Where the lead leaves our waterproof servo it needs a seal that also takes a tug by the user. The lead is flat: three insulated cores of 1.1 mm, side by side, joined by thin webs.

Take the lead's centre line as datum. It passes a window 4.8 × 1.6 mm with 0.75 mm corners, centred on it, in a rigid wall 1.4 mm thick. Outside the wall is an arch 0.6 mm deep, 2.25 mm high and 6.7 mm wide at its foot, narrowing to 4.6 mm at its top, with 0.9 mm corners there. It is open below, and the servo's base plane lies 1.4 mm under the datum. Inside, a trough 6.6 mm wide is open upward, with at least 1.8 mm of height above the datum. Below the datum it is only as wide and as deep as the window. The piece is fitted from inside, by pulling on the lead. 50,000 a year, IP67.

Water can creep along the cores as well as round the seal, so I mould the grommet directly on the lead. TPU bonds to the insulation and is soft enough to snap in. The lead lies in the mould's parting face as an insert.

The neck is 0.15 mm larger than the window all round, 5.1 × 1.9 mm, and is squeezed there over the wall's full 1.4 mm.

A flange inside, 6.5 mm wide and 1.2 mm thick, is wider than the window, so a tug goes into the wall and not into the solder joints. It stands mostly upward, where the trough has room.

The nose outside keeps the grommet from sliding back. Its tip, 4.3 × 1.6 mm, fits into the window and leads the rest through. It grows to 5.3 × 2.05 mm at the wall and snaps 0.3 mm below the window's lower edge. Its top is pressed about 0.1 mm against the arch there. It ends 1.7 mm from the wall.

CAD program (CadQuery, mm):

```python
"""Grommet. Moulded on the lead, to whose insulation it bonds: the flange hands a pull to the wall, and the nose snaps out over the sill.

Z = 0 is the servo's base plane, 1.4 under the lead's centre line. X = 0 is the middle of the case, 10.8 from the wall's outer face; the lead leaves toward -X.
"""

import cadquery as cq

CASE_L = 22.8
ARCH_R = 0.9
WINDOW_X0 = -10.8
WINDOW_X1 = -9.4
WINDOW_W, WINDOW_H, WINDOW_R, LEAD_Z = 4.8, 1.6, 0.75, 1.4
EDGE_R = 0.3
CORE_D = 1.1
LEAD_WEB = 0.5
GROMMET_NOSE, NOSE_W, NOSE_H, NOSE_Z = 1.1, 5.3, 2.05, 0.3
NOSE_TIP_W = 4.3                    # the tip fits into the window, and leads the nose through it
GROMMET_SQUEEZE = 0.15              # all round in the window
FLANGE_W, FLANGE_T, FLANGE_TOP = 6.5, 1.2, 3.0
NOSE_X, FLANGE_X = -CASE_L / 2 - GROMMET_NOSE, WINDOW_X1 + FLANGE_T


def rounded_rect(w, h, r):
    return cq.Sketch().rect(w, h).vertices().fillet(r)


def window(grow=0.0):
    """The section of the grommet's seat."""
    return rounded_rect(WINDOW_W + 2 * grow, WINDOW_H + 2 * grow, WINDOW_R + grow)


def lead_plane(x):
    return cq.Workplane("YZ", origin=(x, 0, LEAD_Z))


nose = (
    cq.Workplane("YZ")
    .placeSketch(
        rounded_rect(NOSE_W, NOSE_H, ARCH_R).moved(cq.Location(cq.Vector(0, NOSE_Z + NOSE_H / 2, WINDOW_X0))),
        rounded_rect(NOSE_TIP_W, WINDOW_H, WINDOW_R).moved(cq.Location(cq.Vector(0, LEAD_Z, NOSE_X))),
    )
    .loft()
)

# Neck and flange
neck = lead_plane(WINDOW_X0).placeSketch(window(GROMMET_SQUEEZE)).extrude(WINDOW_X1 - WINDOW_X0)
flange = (
    lead_plane(WINDOW_X1)
    .rect(FLANGE_W, FLANGE_TOP - LEAD_Z, centered=(True, False))
    .extrude(FLANGE_T)
    .edges("|X and >Z")
    .fillet(EDGE_R)
    .union(lead_plane(WINDOW_X1).placeSketch(window()).extrude(FLANGE_T))
)

lead_l = FLANGE_X - NOSE_X
lead = (
    lead_plane(NOSE_X)
    .rect(2 * CORE_D, LEAD_WEB)
    .extrude(lead_l)
    .union(lead_plane(NOSE_X).circle(CORE_D / 2).extrude(lead_l))
    .union(lead_plane(NOSE_X).pushPoints([(-CORE_D, 0), (CORE_D, 0)]).circle(CORE_D / 2).extrude(lead_l))
)

result = nose.union(neck).union(flange).cut(lead)
```
